Four pulleys for a clothes airer hang in a row high on the wall, and this piece holds them. One per airer, 20,000 a year.

Datum is the wall surface and the middle of the row. The pulley forks hang from a level underside at ±17.5 and ±52.5 mm, 22 mm out from the wall, each on one 5 mm rivet. Their tops are 18 x 14.4 mm, and each is turned by up to 44 degrees before it is riveted. The cords leave the wheels 11 mm below that underside on the way out into the room, and run down about 13 to 16 mm off the wall. The ceiling is 35 mm above the underside.

Together the cords pull up to 300 N outwards and about as much down. The customer fixes it with two 4.8 mm screws, which must be easy to drive with the pulleys in place. Steam, no rust.

A plain angle does this: one leg for the rivets, one for the wall. It is stamped and folded from 1.9 mm steel sheet and painted, 125 mm long with 30 mm legs.

The wall leg points up. Pointing down, it would put the screws behind the pulleys and cords; here they sit 18 mm above the underside, at ±35 mm, in 5.5 mm holes. The leg ends 5 mm below the ceiling and the screws sit 17 mm below it. That is too tight for a plain screwdriver: a 30 mm handle leaves 2 mm for the fingers above it. The fitting instructions must call for a small bit ratchet with a 50 mm bit: a head up to 30 mm across fits under the ceiling, and the handle swings about 40 mm off the wall, clear of the lower leg and the pulleys, which reach 34 mm. The lower leg has four 5.2 mm rivet holes at 35 mm pitch. The bend is 2 mm inside and 3.9 mm outside, so the underside is flat well before the turned forks begin.

The outward pull acts 11 mm below the underside, 29 mm below the screws: 300 x 29 = 8.7 N·m. Across the 114 mm left between the holes that is 127 MPa. The downward pull bends the leg the other way, so the true figure is lower, and mild steel sheet takes it.

The part in CadQuery (millimetres):

```python
"""Wall bracket."""

import cadquery as cq

CORDS = 4
BRACKET_L, BRACKET_LEG, BRACKET_FIX_Z = 125, 30, 18
GUIDE_PITCH, GUIDE_OFF = 35, 22
BRACKET_T, BRACKET_R = 1.9, 2  # 14 gauge
YOKE_HOLE = 5.2  # for a 5 mm rivet
FIXING_HOLE = 5.5

bracket = (
    cq.Workplane("XZ")
    .polyline([(0, 0), (0, BRACKET_LEG), (-BRACKET_T, BRACKET_LEG), (-BRACKET_T, BRACKET_T),
               (-BRACKET_LEG, BRACKET_T), (-BRACKET_LEG, 0)])
    .close()
    .extrude(BRACKET_L / 2, both=True)
    .edges(cq.selectors.NearestToPointSelector((-BRACKET_T, 0, BRACKET_T)))
    .fillet(BRACKET_R)
    .edges(cq.selectors.NearestToPointSelector((0, 0, 0)))
    .fillet(BRACKET_R + BRACKET_T)
    .edges("(|X and >Z) or (|Z and <X)")
    .fillet(BRACKET_R)
)
bracket = (
    bracket.copyWorkplane(cq.Workplane("XY", origin=(-GUIDE_OFF, 0, BRACKET_T)))
    .rarray(1, GUIDE_PITCH, 1, CORDS)
    .hole(YOKE_HOLE)
)
bracket = (
    bracket.copyWorkplane(cq.Workplane("YZ", origin=(0, 0, BRACKET_FIX_Z)))
    .rarray(2 * GUIDE_PITCH, 1, 2, 1)
    .hole(FIXING_HOLE)
)

result = bracket
```
